- This ring holds a motor's front ball bearing in its aluminium flange. 600 are needed a year.
- Datum: the bearing's front face; distances run forwards from it.
- The bearing's outer ring spans 17.5 to 22 mm diameter. Nothing may touch the shield or inner ring inside it.
- The flange has an M23 x 0.5 thread from 1.1 to 5.6 mm. Its front face is at 5.6 mm and must stay clear for the customer's machine.
- The shaft turns at 4,000 rpm, 8 mm across. A circlip on it lies within the first 0.9 mm, and its lugs sweep a 14.4 mm circle.
- Axial load: 134 N forwards, from an 89 N pull and 45 N of spring preload.
- The front is exposed to indoor air. The ring must come out again for service.

Only the bearing's outer ring may be pressed, so the rear nose is a narrow band from 18.5 to 21.6 mm diameter. The 18.5 mm relief inside it is 1.3 mm deep and clears the circlip's turning lugs. Ahead of the relief the bore closes to 11.3 mm, which covers most of the bearing and stays 1.6 mm off the shaft.

The ring is 5 mm long, so it ends 0.6 mm below the flange's front face. About 3.4 mm of full thread engages, nearly seven turns, which is ample for 134 N. Thread locker of a removable grade keeps the ring from working loose.

Two blind holes of 3.2 mm take a pin spanner. They are 1.6 mm deep, so the drill's point stays 1.1 mm clear of the relief behind.

It is turned and threaded from 303 stainless bar, then drilled and passivated. 303 cuts cleanly, and the exposed face needs no coating.

The part in build123d (millimetres):

```python
"""Bearing retainer.

z = 0 is the ring's front face and z runs rearward, so the bearing's front face lies at z = 5.
FRONT_BEARING_AT and RETAINER_AT are distances behind the flange's mounting face, which lies 4 mm ahead of the bearing.
"""

from math import cos, radians, sin, tan
from build123d import *

EDGE = 0.5
FRONT_BEARING_AT = 4
RETAINER_D = 23
RETAINER_BORE = 11.3
RETAINER_AT = -1
RETAINER_L = FRONT_BEARING_AT - RETAINER_AT
RETAINER_NOSE = (21.6, 0.6)
RETAINER_RELIEF = (18.5, 1.3)
SPANNER_D, SPANNER_DEPTH, SPANNER_R, SPANNER_ANGLE = 3.2, 1.6, 8.1, 115


def polar(r, angle):
    return r * cos(radians(angle)), r * sin(radians(angle))


def opposite(r, angle):
    return [polar(r, angle), polar(r, angle + 180)]


SPANNER_HOLES = opposite(SPANNER_R, SPANNER_ANGLE)


def under(spots, z):
    """Places for holes that are drilled from the front."""
    return [Location((x, y, z), (180, 0, 0)) for x, y in spots]


def section(outline):
    """The half section through (diameter, z) points, to be revolved about Z."""
    with BuildSketch(Plane.XZ, mode=Mode.PRIVATE) as half:
        Polygon(*[(d / 2, z) for d, z in outline], align=None)
    return half.sketch


def point_length(d, angle=118):
    return d / 2 / tan(radians(angle / 2))


def blind_hole(d, depth, size=None, thread=0):
    """A drilled hole down from z = 0 with the drill's point, and a thread of that size in its mouth."""
    mouth = [(size, 0), (size, -thread), (d, -thread)] if size else [(d, 0)]
    with BuildPart(mode=Mode.PRIVATE) as hole:
        revolve(section([(0, 0), *mouth, (d, -depth), (0, -depth - point_length(d))]), Axis.Z)
    return hole.part


(nose_d, nose_l), (relief_d, relief_l) = RETAINER_NOSE, RETAINER_RELIEF
thread_end = RETAINER_L - nose_l
with BuildPart() as ring:
    revolve(section([
        (RETAINER_BORE, 0), (RETAINER_D - 2 * EDGE, 0), (RETAINER_D, EDGE), (RETAINER_D, thread_end - EDGE),
        (RETAINER_D - 2 * EDGE, thread_end), (nose_d, thread_end), (nose_d, RETAINER_L), (relief_d, RETAINER_L),
        (relief_d, RETAINER_L - relief_l), (RETAINER_BORE, RETAINER_L - relief_l)]), Axis.Z)
    with Locations(under(SPANNER_HOLES, 0)):
        add(blind_hole(SPANNER_D, SPANNER_DEPTH), mode=Mode.SUBTRACT)

result = ring.part
```
